The last motor of a robot's wrist sticks out of the back of its housing, with its plugs. Close it off.

From the centre of the housing's rear face:

- The face is round, 64 mm across, with two M3 threads, 26.5 mm either side of the centre.
- The motor's end is 34 mm across and stands out 17 mm. On one side, square to the line of the screws, its plugs and two cables lie within 26 mm of the centre.
- The foam gasket on the face must end up 1 mm thick.
- The wrist swings in a fork 68 mm wide. Its pivot lies 34 mm in front of this face, and the fork's root 78 mm behind the pivot.
- The arm is wiped daily and splashed with coffee.
- The plugs must be reachable with hand tools.
- 600 a year.

A plain cup does it, injection moulded in ABS with a 2 mm wall. It matches the face at 64 mm, which leaves 2 mm a side in the fork. At 21 high, plus the gasket, it clears the motor's end by 3 mm.

I round the far edge at R12. Inside, that still leaves room for the plugs, and when the wrist swings, the cap stays within 61 mm of the pivot, well short of the fork's root. The side has 3° of draft, so the deep cup leaves the core easily.

Two grooves let the screws in from behind, down to 2 mm floors close to the gasket. Each floor has a 4.15 mm hole for a steel sleeve, which stops the foam at 1 mm. Where the groove walls meet the shell inside, they blend at R1.2.

The model, in FreeCAD:

```python
"""Wrist cap. Its rim lies on z = 0, which is 1 mm behind the housing's face, on the squeezed gasket; z looks away from the housing, and the screws lie along y."""

import math
import FreeCAD as App
import Part
from FreeCAD import Vector

Z = Vector(0, 0, 1)
SHELL_BLEND = 1.2  # inside the cap, where the wall of a screw's groove meets the shell
SMALL_GATE, GATE_LAND = (3, 1.3), 0.15  # width and depth of a cover's edge gate; how far the flat that it is cut against stands out
GASKET = 1
SLEEVE = {3: (4.2, 6.5, 0.5), 4: (5.5, 8, 1)}  # cover screws clamp flanged steel sleeves, which set the squeeze: body, flange, its thickness
SLEEVE_PRESS = 0.05
CAP_HEAD = {3: (5.5, 2.5), 4: (7, 3), 5: (8.5, 4), 6: (10, 5)}  # ISO 4762: head, key
FORK_SHELL = 2
NOSE_D = 64
WRIST_CAP = 21


def sleeve_length(size):
    return size - 0.5 + GASKET


WRIST_CAP_SPOTS = [(0, 26.5), (0, -26.5)]


def outline(u0, u1, v0, v1, radius, z, inset=0.0):
    """Straight lines and tangent arcs round an oblong, drawn in by inset."""
    u0, u1, v0, v1 = u0 + inset, u1 - inset, v0 + inset, v1 - inset
    r = max(radius, radius - inset)
    centres = [(u0 + r, v0 + r, 180), (u1 - r, v0 + r, 270), (u1 - r, v1 - r, 0), (u0 + r, v1 - r, 90)]
    arcs = []
    for u, v, start in centres:
        angles = [math.radians(start + turn) for turn in (0, 45, 90)]
        arcs.append([Vector(u + r * math.cos(a), v + r * math.sin(a), z) for a in angles])
    edges = []
    for k, arc in enumerate(arcs):
        edges.append(Part.LineSegment(arcs[k - 1][2], arc[0]).toShape())
        edges.append(Part.Arc(*arc).toShape())
    return Part.Wire(edges)


def prism(oblong, start, end, draft):
    """The outline from z = start to z = end, narrowing by the draft."""
    inset = (end - start) * math.tan(math.radians(draft))
    return Part.makeLoft([outline(*oblong, start), outline(*oblong, end, inset)], True, True)


def cup(wall):
    r, height = NOSE_D / 2 - wall, WRIST_CAP - wall
    solid = Part.makeCone(r, r - height * math.tan(math.radians(3)), height)
    return solid.makeFillet(12 - wall, [e for e in solid.Edges if e.CenterOfMass.z > height - 0.01])


outside = cup(0)
room = cup(FORK_SHELL)

# A groove for each screw, open toward the rim, and the wall round it
size = 3
w = CAP_HEAD[size][0] / 2 + 0.7
floor = sleeve_length(size) - GASKET - SLEEVE[size][2]
grooves, bosses, pins = [], [], []
for x, y in WRIST_CAP_SPOTS:
    place = App.Placement(Vector(x, y, 0), App.Rotation(Z, math.degrees(math.atan2(y, x))))
    groove = prism((-w, 20, -w, w, w - 0.2), floor, WRIST_CAP + 1, draft=-0.8)
    boss = prism((-w - 2, 24, -w - 2, w + 2, w + 1.8), -1, WRIST_CAP + 1, draft=-0.8)
    grooves.append(groove.transformed(place.toMatrix()))
    bosses.append(boss.transformed(place.toMatrix()))
    pins.append(Part.makeCylinder((SLEEVE[size][0] - SLEEVE_PRESS) / 2, floor + 2, Vector(x, y, -1)))

outside = outside.cut(grooves)
hollow = room.cut(bosses).removeSplitter()

# Blend the edges where the screws' walls run into the inside of the shell
skin = room.Shells[0]
rims = Part.makeCompound(room.Edges)
blended = []
for e in hollow.Edges:
    middle = e.valueAt((e.FirstParameter + e.LastParameter) / 2)
    spot = Part.Vertex(middle)
    if middle.z > 0.1 and spot.distToShape(skin)[0] < 1e-3 and spot.distToShape(rims)[0] > 0.01:
        blended.append(e)
hollow = hollow.makeFillet(SHELL_BLEND, blended)

# The flat for the gate, on the edge that lies furthest along x
wide, deep = SMALL_GATE
land = prism((-1.5, GATE_LAND, -wide / 2 - 1, wide / 2 + 1, 0.5), 0, deep + 0.2, draft=1)
outside = outside.fuse(land.translated(Vector(NOSE_D / 2, 0, 0))).removeSplitter()

result = outside.cut(hollow).cut(pins).removeSplitter()
Part.show(result)
```
